This part turns a robot's forearm through 90° from its elbow joint. Datum: the joint's face, z = 0, and the joint's axis; the forearm leaves along +x.

- Joint: flange Ø112, spigot Ø88.9 x 6, ten M4 bolts on Ø98 that reach 7.7 mm in. A radial M3 locating screw sits at z = 4, opposite the forearm.
- Forearm tube: axis at z = 62.6, end turned to Ø83.88 for 22 mm, from x = 44 to 66. A Ø3 x 8 grooved pin enters the lap from the +y side, at x = 55 and the height of the tube's axis.
- Cap: for a Ø116 barrel, on a plane that crosses the axis at z = 101 and rises 17° toward the forearm. Its M3 standoffs stand 49 mm from the axis: at ±45° from +x at z = 107.8, and at 180° at z = 74.8.

Wires pass from joint to tube. Peak moment about the joint's axis: 150 N m from the drive, and up to 229 N m when the joint's brake catches the arm. IP54. 2,000 a year.

Two crossing barrels with a large room inside suit a casting. I use A356, gravity cast on a sand core: the cap's bosses overhang the room, so a solid core couldn't be drawn past them. Walls are 4 mm, with a 7 mm blend where the barrels meet.

Only the working faces are machined. The joint's face gets a Ø89 bore for the spigot, ten M4 threads 9 mm deep and the hole for the locating screw. The threads run right through the cast ring.

The tube is bonded in a Ø84 socket 22 mm deep, with 0.06 mm of glue all round. At the brake's 229 N m the glue sees 229,000 / (π × 42² × 22) = 1.9 MPa. A Ø3 cross hole takes a pin that fixes the tube's angle and earths it. The socket's wall is 5 mm, and 4.5 mm where it stands inside the room.

Three bosses are spot faced and tapped M3 at the standoffs' heights. The outside is painted.

The part in CadQuery (millimetres):

```python
"""Elbow corner."""

import math
import cadquery as cq

PITCH = {3: 0.5, 4: 0.7}
TAP_DRILL = {3: 2.5, 4: 3.3}
CLEARANCE = {3: 3.4}
RUN_OUT = 2.5  # pitches drilled past a thread
LEAD_IN = 0.5
STOCK = 1.5  # on the machined faces of castings

# the medium joint
R = 58  # barrel
PORT_R = 56
RIM_Z = 106  # slanted rim, on the axis
SLANT = 17
CROWN = 132  # top of the cap, on the axis
CAP_SCREWS = ((45, 12), (180, 40), (315, 12))  # angle from the port, standoff length
BOLT, BOLTS, BOLT_R = 4, 10, 49  # coupling: thread, count, circle
SPIGOT_R = 44.5
PORT_RING = 9  # depth of the tapped ring
BOLT_DEPTH = PORT_RING + RUN_OUT * PITCH[BOLT]

SPIGOT = 6
ALIGN_DEPTH = 4
ALIGN_SPOT = 6.5
ALIGN_SINK = 1.5
BOSS_R = 4
STUD = 6
CAP_WALL = 2.2
CAP_SCREW_IN = 9
CAP_RECESS = 6
FORE_TUBE_R = 42.5
TUBE_SKIM = 0.5
LAP = 22
LAP_PIN, LAP_PIN_LENGTH = 3, 8  # a grooved pin in bare holes clocks each lap and earths across its glue
CORNER_R, CORNER_WALL, CORNER_PORT_R, CORNER_X, CORNER_Z = R, 4, 47, 66, 62.6
CORNER_BLEND, CORNER_RIM = 7, 101  # it takes the medium joint's cap


def polar(r, angle):
    return r * math.cos(math.radians(angle)), r * math.sin(math.radians(angle))


def circle_of(r, count):
    """Evenly spaced points, half a pitch off +x."""
    return [polar(r, 180 / count + k * 360 / count) for k in range(count)]


def port_place(x, z):
    """A side port's face: z out of the port, x toward the cap."""
    return cq.Plane(origin=(x, 0, z), xDir=(0, 0, 1), normal=(1, 0, 0))


def drilled(places, d, depth):
    return places.circle(d / 2).extrude(-depth, combine=False)


def tapped(body, places, d, depth):
    body = body.cut(drilled(places, d, depth))
    return body.cut(drilled(places, TAP_DRILL[d], depth + RUN_OUT * PITCH[d]))


def make_ring(profile):
    return cq.Workplane("XZ").polyline(profile).close().revolve(360, (0, 0), (0, 1))


def tee(r, port_r, port_x, port_z, blend):
    """Barrel and side port with their blend, longer than the casting at all three ends."""
    barrel = (
        cq.Workplane(cq.Plane(origin=(0, 0, -20), xDir=(-1, 0, 0), normal=(0, 0, 1)))
        .circle(r)
        .extrude(2 * port_z + 40)
    )
    port = cq.Workplane(port_place(0, port_z)).circle(port_r).extrude(port_x + 20)
    return (
        barrel.union(port)
        .edges()
        .filter(lambda e: e.geomType() not in ("LINE", "CIRCLE"))
        .fillet(blend)
    )


def dome(r, crown, lean):
    """Centre and radius of a cap's crown, whose highest point lies lean x r toward the port."""
    radius = 16 * r
    return cq.Vector(lean * r, 0, crown - math.sqrt(radius ** 2 - (lean * r) ** 2)), radius


def corner_bosses():
    centre, radius = dome(R, CROWN, 0.9)
    bosses = []
    for angle, length in CAP_SCREWS:
        x, y = polar(R - CAP_SCREW_IN, angle)
        seat = round(centre.z + math.sqrt(radius ** 2 - (x - centre.x) ** 2 - y ** 2)) - CAP_RECESS
        bosses.append((x, y, seat - CAP_WALL - length + CORNER_RIM - RIM_Z))
    return bosses


def corner_core():
    inner, top, ring = CORNER_R - CORNER_WALL, 2 * CORNER_Z + 20, PORT_RING
    core = (
        cq.Workplane("XZ")
        .moveTo(0, -20)
        .lineTo(SPIGOT_R - STOCK, -20)
        .lineTo(SPIGOT_R - STOCK, ring - 1)
        .tangentArcPoint((1, 1))
        .lineTo(inner - 2.5, ring)
        .tangentArcPoint((2.5, 2.5))
        .lineTo(inner, top)
        .lineTo(0, top)
        .close()
        .revolve(360, (0, 0), (0, 1))
    )
    # socket of the forearm tube
    core = core.cut(cq.Workplane(port_place(CORNER_X - LAP - 3, CORNER_Z)).circle(CORNER_PORT_R - 0.5).extrude(LAP))
    core = core.union(cq.Workplane(port_place(0, CORNER_Z)).circle(FORE_TUBE_R - 2).extrude(CORNER_X + 20))
    for (angle, _), (x, y, z) in zip(CAP_SCREWS, corner_bosses()):
        core = core.cut(
            cq.Workplane("XY", origin=(x, y, z + 1))
            .transformed(rotate=(0, 0, angle))
            .center(8, 0)
            .slot2D(16 + 2 * BOSS_R, 2 * BOSS_R)
            .extrude(-14)
        )
    return core


# barrel and port, trimmed to the coupling face, the port face and the slanted rim
rise = math.tan(math.radians(SLANT))
back = -CORNER_R - 10
envelope = (
    cq.Workplane("XZ")
    .polyline([
        (back, 0),
        (CORNER_X, 0),
        (CORNER_X, CORNER_RIM + CORNER_X * rise),
        (back, CORNER_RIM + back * rise),
    ])
    .close()
    .extrude(CORNER_R + 10, both=True)
)
corner = tee(CORNER_R, CORNER_PORT_R, CORNER_X, CORNER_Z, CORNER_BLEND).intersect(envelope)
corner = corner.cut(corner_core())

bore = FORE_TUBE_R - TUBE_SKIM
socket = make_ring([(0, -LAP), (bore, -LAP), (bore, -LEAD_IN), (bore + 2 * LEAD_IN, LEAD_IN), (0, LEAD_IN)])
corner = corner.cut(socket.val().moved(cq.Location(port_place(CORNER_X, CORNER_Z))))

for boss in corner_bosses():
    corner = corner.cut(cq.Workplane("XY", origin=boss).circle(9 / 2).extrude(2))
    corner = tapped(corner, cq.Workplane("XY", origin=boss), 3, STUD + 1)

# the tapped half of a coupling: centring bore, ring of threads and the alignment screw's hole at the back
corner = corner.cut(make_ring([
    (0, SPIGOT + 0.5),
    (SPIGOT_R, SPIGOT + 0.5),
    (SPIGOT_R, LEAD_IN),
    (SPIGOT_R + 2 * LEAD_IN, -LEAD_IN),
    (0, -LEAD_IN),
]))
corner_face = cq.Plane(origin=(0, 0, 0), xDir=(-1, 0, 0), normal=(0, 0, -1))
corner = tapped(corner, cq.Workplane(corner_face).pushPoints(circle_of(BOLT_R, BOLTS)), BOLT, BOLT_DEPTH)

align_r = PORT_R - ALIGN_SINK
align_place = cq.Plane(origin=(-align_r, 0, ALIGN_DEPTH), xDir=(0, 0, 1), normal=(-1, 0, 0))
corner = (
    corner.cut(cq.Workplane(align_place).circle(ALIGN_SPOT / 2).extrude(6))
    # the alignment screw's hole is plain so far, and tapped beyond
    .cut(drilled(cq.Workplane(align_place), CLEARANCE[3], align_r - SPIGOT_R - 6))
    .cut(drilled(cq.Workplane(align_place), 3, PORT_R - SPIGOT_R + 1))
)

# lap pin, in the +y side of the port
corner = corner.cut(
    cq.Workplane("ZX", origin=(CORNER_X - LAP / 2, CORNER_PORT_R - LAP_PIN_LENGTH, CORNER_Z))
    .circle(LAP_PIN / 2)
    .extrude(LAP_PIN_LENGTH + 1)
)

result = corner
```
